In this mower each blade hangs directly on its motor's shaft. Design that shaft.

Heights are along its axis from the deck's top face, up positive, in mm.
- Lower bearing: bore 25, from -65 to -50. Upper bearing: bore 20, from 55 to 69.
- Motor rotor: bore 35, from 18 to 43, glued, put on from above.
- A blade hub with bore 25 and a 6 mm keyway fills -97.65 to -65, against the lower bearing's inner ring.
- The blade lies under the hub. A retainer below it has a 15.9 mm spigot that reaches up to -92 and must centre the blade on the shaft.
- An M12 bolt comes up through the retainer as far as -70. Cutting must tighten it. Seen from above, the blade turns counterclockwise.
- Motor torque 9 N m, 22 peak, at 3,400 rpm. A root may knock a tip upward with 500 N at 260 mm radius.
- 120 a year.

I turn it from C45 and grind the bearing seats. It is 164 mm long and thickest in the middle, so the rotor and upper bearing go on from above, and the lower bearing and hub from below.

A 31 mm shoulder rests on the lower bearing. The shaft ends at -95, short of the hub's lower face. The bolt therefore clamps blade, hub and bearing ring against that shoulder, and never bottoms on the shaft. Its thread is left-hand and runs to -67, past the bolt's tip.

A 15.9 mm bore, 4 mm deep, takes the retainer's spigot and centres the blade. The rotor's seat is 34.95 mm, which leaves 0.025 mm a side for glue, above a 42 mm collar.

The knock bends the shaft with 130 N m. At the weakest section, with keyway and thread, that gives about 105 MPa even without help from the hub.

The part in build123d (millimetres):

```python
"""Spindle."""

import math
from build123d import *

TIGHT = 0.01
BOND = 0.025
BLADE_HOLE = 15.9
LOWER_BEARING_Z = -65
UPPER_BEARING_Z = 55
BLADE_STATOR_Z = 18
SPINDLE_END, SPINDLE_KEY, PILOT_DEEP = -95, (6, 6, 20, 9, -81), 4
PITCH = {3: 0.5, 4: 0.7, 5: 0.8, 6: 1, 8: 1.25, 10: 1.5, 12: 1.75}


def outline(points, plane=Plane.XY):
    """A sketch through corners (x, y) or (x, y, corner radius)."""
    with BuildSketch(plane) as sketch:
        Polygon(*[p[:2] for p in points], align=None)
        for x, y, radius in (p for p in points if len(p) > 2):
            fillet(sketch.vertices().sort_by_distance((x, y, 0))[0], radius)
    return sketch.sketch


def slots(points, length, width, angle=0, plane=Plane.XY):
    with BuildSketch(plane) as sketch:
        with Locations(*points):
            SlotOverall(length, width, angle)
    return sketch.sketch


def tap_depths(d, thread):
    """Tap drill and drilled depth of a blind thread."""
    return round(d - PITCH[d] + 0.001, 1), thread + 3 * PITCH[d]


def tap_blind(points, d, thread, plane):
    """Blind threads that go down from a plane, each with its drilled run-out and point."""
    core, depth = tap_depths(d, thread)
    with BuildPart(mode=Mode.PRIVATE) as hole:
        revolve(half_section([(0, 0), (d / 2, 0), (d / 2, -thread), (core / 2, -thread), (core / 2, -depth), (0, -depth - 0.3 * core)]), Axis.Z)
    add([plane.location * Pos(*p) * hole.part for p in points], mode=Mode.SUBTRACT)


def chamfered(profile):
    """The corners (r, z) of a turned profile, in which (r, z, c) is a corner broken by c."""
    points = []
    for k, corner in enumerate(profile):
        if len(corner) == 2:
            points.append(corner)
            continue
        for other in (profile[k - 1], profile[(k + 1) % len(profile)]):
            share = corner[2] / math.dist(corner[:2], other[:2])
            points.append(tuple(a + (b - a) * share for a, b in zip(corner[:2], other)))
    return points


def half_section(profile):
    return outline(chamfered(profile), Plane.XZ)


def key_plane(key):
    """The floor of a keyway on the +x side of a shaft along z."""
    return Plane((key[3], 0, key[4]), x_dir=(0, 0, 1), z_dir=(1, 0, 0))


def mill_keyway(key):
    extrude(slots([(0, 0)], key[2], key[0], plane=key_plane(key)), amount=key[1], mode=Mode.SUBTRACT)


SPINDLE_THREAD = 28  # M12, left-hand, so that cutting tightens the bolt
SPINDLE = [(0, SPINDLE_END + PILOT_DEEP), (BLADE_HOLE / 2, SPINDLE_END + PILOT_DEEP), (BLADE_HOLE / 2, SPINDLE_END, 0.5), (12.48, SPINDLE_END, 1),
           (12.48, LOWER_BEARING_Z - 1), (12.5 + TIGHT / 2, LOWER_BEARING_Z), (12.5 + TIGHT / 2, LOWER_BEARING_Z + 15),
           (15.5, LOWER_BEARING_Z + 15), (15.5, BLADE_STATOR_Z - 12), (21, BLADE_STATOR_Z - 6), (21, BLADE_STATOR_Z, 0.5), (17.5 - BOND, BLADE_STATOR_Z),
           (17.5 - BOND, BLADE_STATOR_Z + 27, 1), (13, BLADE_STATOR_Z + 27), (13, UPPER_BEARING_Z), (10 + TIGHT / 2, UPPER_BEARING_Z),
           (10 + TIGHT / 2, UPPER_BEARING_Z + 14, 0.8), (0, UPPER_BEARING_Z + 14)]

with BuildPart() as spindle:
    revolve(half_section(SPINDLE), Axis.Z)
    tap_blind([(0, 0)], 12, SPINDLE_THREAD, Plane((0, 0, SPINDLE_END), z_dir=(0, 0, -1)))
    mill_keyway(SPINDLE_KEY)

result = spindle.part
```
